- Carries the pivot of a track-tensioning crank through the hull side of a 60 t tracked vehicle.
- Datum: the hull side's outer face, outward positive. The plate is 38.1 mm thick, of 450 HB wear steel; its hole is cut to suit.
- Two bronze bushes, 156.09 outside and 70 long. Their flanges, 180 by 7.5, seat at +82 and -116.
- The shaft in them is 139.8 and must stay greased.
- A lip seal, 210 outside by 12 wide, sits from +91.5 to +103.5.
- Room: 194 diameter inside the hull; the crank's face turns at +120.
- Worst load: 306 kN across the axis at +400, when reversing at full pull.
- Mud and water outside. Ten a year.

The load hangs far outside the bushes, so they work as a couple. With their middles at +47 and -81, the outer one takes 306 x 481 / 128 = 1,150 kN. I make the body 190 across, the most that goes into the 194 room with clearance. Round the 156 seats that leaves a 17 mm wall, and the ring's 9,240 mm² sees 124 MPa of average shear. At its sides the shear is about twice that, 248 MPa. S355 yields at 205 in shear, and even yielded all round, a ring of it would hold only 2/π x 9,240 x 205 = 1,206 kN, 5% above the load, with bending on top. So I make the housing of S690QL, a weldable quenched and tempered steel, ordered to yield at 600 MPa or more. That is 346 in shear, 1.4 times what the sides see. Bending reaches 1,150 x 0.047 = 54 kN m at the plate's outer face, which is 123 MPa, and it peaks where the shear is nil. The blank is a forged sleeve, rough-bored before it is quenched, so that its wall hardens through. That steel and the hull's wear steel are preheated to about 150 °C and joined with low-hydrogen filler, or they may crack beside the weld.

It is turned in one piece, 220 long. Each bush seat is 73 deep, 3 more than the bush, so the flange always seats first. Between them the bore narrows to 146, which leaves 3 mm round the shaft for grease, packed in at assembly. The outer end grows to a head of 228, for a 9 mm wall round the seal. It ends at +104, 16 short of the crank.

CAD program (OpenSCAD, mm):

```openscad
// Crank housing. z = 0 is its inner end, at -116 from the hull side's outer face; z runs outward.

$fn = 240;

HOUSING_L = 198;
CRANK_SEAL = 210;
SEAL_ROOM = 22;
CRANK_HOUSING_D = 190;
CRANK_BORE = 156;
CRANK_BUSH_L = 70;
GREASE_BORE = 146.05;
edge = 1;  // chamfer

head_d = CRANK_SEAL + 18;
head_z = HOUSING_L - SEAL_ROOM;
top = HOUSING_L + SEAL_ROOM;
seat_l = CRANK_BUSH_L + 3;

// The points (d, z) along the outside, from the inner end outward
outside = [
    [CRANK_HOUSING_D - 2 * edge, 0],
    [CRANK_HOUSING_D, edge],
    [CRANK_HOUSING_D, head_z],
    [head_d - 2 * edge, head_z],
    [head_d, head_z + edge],
    [head_d, top - edge],
    [head_d - 2 * edge, top]
];

// The points (d, z) along the bore, from the seal back to the inner end
inside = [
    [CRANK_SEAL + 2 * edge, top],
    [CRANK_SEAL, top - edge],
    [CRANK_SEAL, HOUSING_L],
    [CRANK_BORE + 2 * edge, HOUSING_L],
    [CRANK_BORE, HOUSING_L - edge],
    [CRANK_BORE, HOUSING_L - seat_l],
    [GREASE_BORE + 2 * edge, HOUSING_L - seat_l],
    [GREASE_BORE, HOUSING_L - seat_l - edge],
    [GREASE_BORE, seat_l + edge],
    [GREASE_BORE + 2 * edge, seat_l],
    [CRANK_BORE, seat_l],
    [CRANK_BORE, edge],
    [CRANK_BORE + 2 * edge, 0]
];

// A piece of revolution about Z, from its points (d, z)
module turned(points) {
    rotate_extrude()
        polygon([for (p = points) [p[0] / 2, p[1]]]);
}

// The room between its two bushes holds grease; its head takes the seal.
// S690QL forged sleeve, yielding at 600 MPa or more; welded into the hull side with low-hydrogen filler, both preheated to about 150 C
turned(concat(outside, inside));
```
